Design the post that holds a foam float on top of a small underwater vehicle. Dealers take the float off at every service, by one screw from above.

Take the flat top of the aluminium block below as zero.
- The block has a blind M6 hole, threaded 12 mm deep.
- The float's underside lies at +3 mm, in a recess 30 mm wide. Its bore widens from 9.4 to 10 mm, up to a ledge at +21 mm. The foam crushes at about 8 MPa.
- A washer 15 mm across and 1.2 mm thick lies on that ledge under an M5 × 10 pan screw.

The foam must not be squeezed by the screw. Someone will lift the whole vehicle by its float: allow 150 N upward. Salt water; 300 a year.

The screw must clamp metal, not foam. So the stem ends level with the float's ledge, 21 mm up, and the washer lands on steel while its rim just holds the foam down. At 150 N the rim's 98 mm² of ledge presses with 1.5 MPa, a fifth of what crushes the foam.

Below, a collar 18 mm across and 3 mm thick seats on the block, and the float rests on top of it. Two flats, 15 mm apart, take a spanner. The M6 stud is 10 mm long, so the collar seats before the stud reaches the bottom of the thread. I set it with thread lock, so that undoing the float screw doesn't bring the post out.

The stem is 9 mm, a loose fit in the float's bore. Its M5 thread runs 10 mm deep, with the drilling going on below, and the screw uses 8.8 mm of it.

Turned in 316: the thread is worked often, and wet. The float screw is stainless too, and such a pair can seize, so it gets anti-seize grease each time it goes in.

The part in FreeCAD (millimetres):

```python
"""Float post. It screws into a blind hole of the block, with thread lock, and carries the float. Heights count from the hull's axis, 84 mm under the block's top."""

import FreeCAD as App
import Part
from FreeCAD import Vector

GLAND_WIDE = 2  # a groove's usual width; the only one here is the stud's thread relief, 0.7 deep
BLOCK_TOP = 84
POST_TOP = 105
POST_STUD = 10


def section(points):
    """Half section (r, z) of a piece that is round about Z."""
    corners = [Vector(r, 0, z) for r, z in points]
    return Part.Face(Part.makePolygon(corners + corners[:1]))


def post_section():
    stud_end = BLOCK_TOP - POST_STUD
    return [
        (0, stud_end), (3 - 0.7, stud_end), (3, stud_end + 0.7),
        (3, BLOCK_TOP - GLAND_WIDE), (3 - 0.7, BLOCK_TOP - GLAND_WIDE), (3 - 0.7, BLOCK_TOP),
        (9, BLOCK_TOP), (9, BLOCK_TOP + 3 - 1.5), (9 - 1.5, BLOCK_TOP + 3), (4.5, BLOCK_TOP + 3),
        (4.5, POST_TOP - 0.5), (4.5 - 0.5, POST_TOP), (2.5, POST_TOP), (2.5, POST_TOP - 10),
        (2.1, POST_TOP - 10), (2.1, POST_TOP - 13), (0, POST_TOP - 14.26),
    ]


post = section(post_section()).revolve(Vector(0, 0, 0), Vector(0, 0, 1), 360)
flats = [Part.makeBox(4.5, 18, 3, Vector(x, -9, BLOCK_TOP)) for x in (7.5, -12)]

result = post.cut(flats)
Part.show(result)
```
